Rollers carry a turning drum from below; at its rear a journal must keep it from tipping and slewing. Design that journal. Distances y run back from the drum's centre, on its axis.
- Drum: domed rear wall with its crown at y = 260. Four 6 mm bosses at (±8.5, ±8.5) end at y = 271, for 2.9 mm screws with 5.5 mm heads, driven from behind.
- Fixed ABS eye: 40.6 mm wide, 42 mm high, from y = 263.5, narrowing backward by 0.6° a side. The wall behind it is at y = 282.5.
- The owner draws the drum out forward and pushes it back in without seeing the eye.
- Loads: 70 N upward with a cat on the entry's edge; about 85 N sideways at peak drive torque.
- 1.2 rpm, a minute at a time; dust, no grease.
- Yearly need: 50,000.

It runs dry and slowly in an ABS eye, so I choose acetal, which slides well on ABS without grease, and mould it.

The journal is 40 mm across at its front edge, which leaves 0.3 mm each side in the eye. It narrows backward by 0.6 degrees, as the eye does, so the fit stays even along its length and the piece leaves the mould. The last 3 mm taper at 25 degrees and find the eye when the drum is pushed home blind.

It is 18.5 mm long, from y = 262 to 280.5, clear of the dome in front and of the wall behind. Inside, a 2.4 mm web lies on the four bosses and takes the screws. The journal is hollow on both sides of that web: in front it surrounds the bosses, and behind it leaves 34.6 mm for the screw heads and driver. The wall stays under 3 mm, which keeps the running face round as it cools.

CAD program (FreeCAD, mm):

```python
"""Trunnion. Drawn along z from its front edge: a journal with a web for four screws."""

import math
import FreeCAD as App
import Part
from FreeCAD import Vector


def tan(degrees):
    return math.tan(math.radians(degrees))


SIDES = (-1, 1)
DRAFT = 0.6  # running face and both hollows
WALL_T = 2.4
CLEAR_D = 3.4
TRUNNION_D, TRUNNION_Y, TRUNNION_SEAT_Y, LEAD_IN = 40, (262, 280.5), 271, 3
TRUNNION_SCREWS = [(sx * 8.5, sz * 8.5) for sx in SIDES for sz in SIDES]


def rod(start, way, d, length, draft=0):
    """A round from start along way, widening by its draft."""
    if draft:
        return Part.makeCone(d / 2, d / 2 + length * tan(draft), length, Vector(*start), Vector(*way))
    return Part.makeCylinder(d / 2, length, Vector(*start), Vector(*way))


length, seat = TRUNNION_Y[1] - TRUNNION_Y[0], TRUNNION_SEAT_Y - TRUNNION_Y[0]
trunnion = rod((0, 0, 0), (0, 0, 1), TRUNNION_D, length - LEAD_IN, -DRAFT)
trunnion = trunnion.fuse(
    rod((0, 0, length - LEAD_IN), (0, 0, 1), TRUNNION_D - 2 * (length - LEAD_IN) * tan(DRAFT), LEAD_IN, -25)
).removeSplitter()
for z, way in ((seat, -1), (seat + WALL_T, 1)):
    trunnion = trunnion.cut(rod((0, 0, z), (0, 0, way), TRUNNION_D - 2 * WALL_T - 0.6, length, DRAFT))
for x, y in TRUNNION_SCREWS:
    trunnion = trunnion.cut(rod((x, y, seat), (0, 0, 1), CLEAR_D, WALL_T))

result = trunnion
Part.show(result)
```
